A gas spring helps an exoskeleton's knee, but must let go for walking. This piece swivels on a link and guides the spring's plain rod. A plunger pin either blocks the rod or lets it run through.

Datum: where the rod's axis crosses the swivel axis.

- Rod: hardened, 8 mm in diameter, 550 N. With the knee straight, its tip stands at the datum. Released, it runs up to about 80 mm beyond the datum.
- Swivel: a steel boss with a 10 mm bore, 12 mm long. Its near face is 6 mm inward of the rod's axis.
- Plunger: M10 × 1, fitted from outside, with a 5.8 mm threaded nose, a 6 mm pin and 7 mm stroke.
- The pin must enter freely with the knee straight, with 1 mm to spare.
- Greased, indoor use; two a year.

Both the rod and the boss slide on this piece, so it is phosphor bronze. The stub is turned first, then held in a collet while the block is milled.

The 8.2 mm bore goes right through, because the released rod must pass. The plunger's axis lies 4 mm beyond the swivel: 3 mm for half the pin and 1 mm of play. The block reaches 16 mm back from the swivel, so that much rod stays guided at a straight knee.

The guiding end of the block is 12 mm thick. Round the plunger it rises to 10 mm outside the rod's axis. With the nose fully screwed in, the pin projects across the bore with a lever of only about 3.6 mm: 550 × 3.6/21.2 = 93 MPa.

The 9.95 mm stub sees 550 × 6 = 3.3 N m, or 34 MPa. It is 0.5 mm longer than the boss for end play, and tapped M4 for a retaining screw and washer.

The model, in CadQuery:

```python
"""Spring guide. x along the gas spring's rod, z outward; the stub turns in the upper link's boss."""

import cadquery as cq

PLUNGER_THREAD = 10
PLUNGER_PITCH = 1
PLUNGER_PIN = 6
JOURNAL_PLAY = 0.05
END_PLAY = 0.5
GUIDE_WIDTH, GUIDE_MOUTH, GUIDE_HALF, GUIDE_TOP, GUIDE_BORE = 14, 16, 6, 10, 8.2  # mouth from the swivel's axis, faces from the rod's
GUIDE_STUB = 10
GUIDE_BOSS_LENGTH = 12
CLUTCH_PLAY = 1  # between the rod's tip and the pin at a straight knee
CLUTCH_AT = CLUTCH_PLAY + PLUNGER_PIN / 2

GUIDE_END, GUIDE_STEP = -GUIDE_HALF - GUIDE_BOSS_LENGTH - END_PLAY, CLUTCH_AT - GUIDE_WIDTH / 2

body = (
    cq.Workplane("XY", origin=(0, 0, -GUIDE_HALF))
    .moveTo(-GUIDE_MOUTH, -GUIDE_WIDTH / 2)
    .lineTo(CLUTCH_AT, -GUIDE_WIDTH / 2)
    .threePointArc((CLUTCH_AT + GUIDE_WIDTH / 2, 0), (CLUTCH_AT, GUIDE_WIDTH / 2))
    .lineTo(-GUIDE_MOUTH, GUIDE_WIDTH / 2)
    .close()
    .extrude(GUIDE_HALF + GUIDE_TOP)
    .edges("|Z and <X")
    .fillet(4)
)
step = cq.Workplane("XY", origin=(GUIDE_STEP - GUIDE_MOUTH / 2, 0, GUIDE_HALF)).box(
    GUIDE_MOUTH, GUIDE_WIDTH, GUIDE_TOP, centered=(True, True, False)
)
stub = (
    cq.Workplane("XY", origin=(0, 0, GUIDE_END))
    .circle((GUIDE_STUB - JOURNAL_PLAY) / 2)
    .extrude(-GUIDE_END)
    .faces("<Z")
    .edges()
    .chamfer(0.5)
)
rod_hole = cq.Workplane("YZ").circle(GUIDE_BORE / 2).extrude(GUIDE_MOUTH, both=True)
screw_hole = cq.Workplane("XY", origin=(0, 0, GUIDE_END)).circle(4 / 2).extrude(8.5)

result = (
    body.cut(step)
    .union(stub)
    .cut(rod_hole)
    .cut(screw_hole)
    .copyWorkplane(cq.Workplane("XY", origin=(CLUTCH_AT, 0, GUIDE_TOP)))
    .cboreHole(PLUNGER_THREAD - PLUNGER_PITCH, PLUNGER_THREAD, 7.5, GUIDE_TOP + 0.4)
)
```
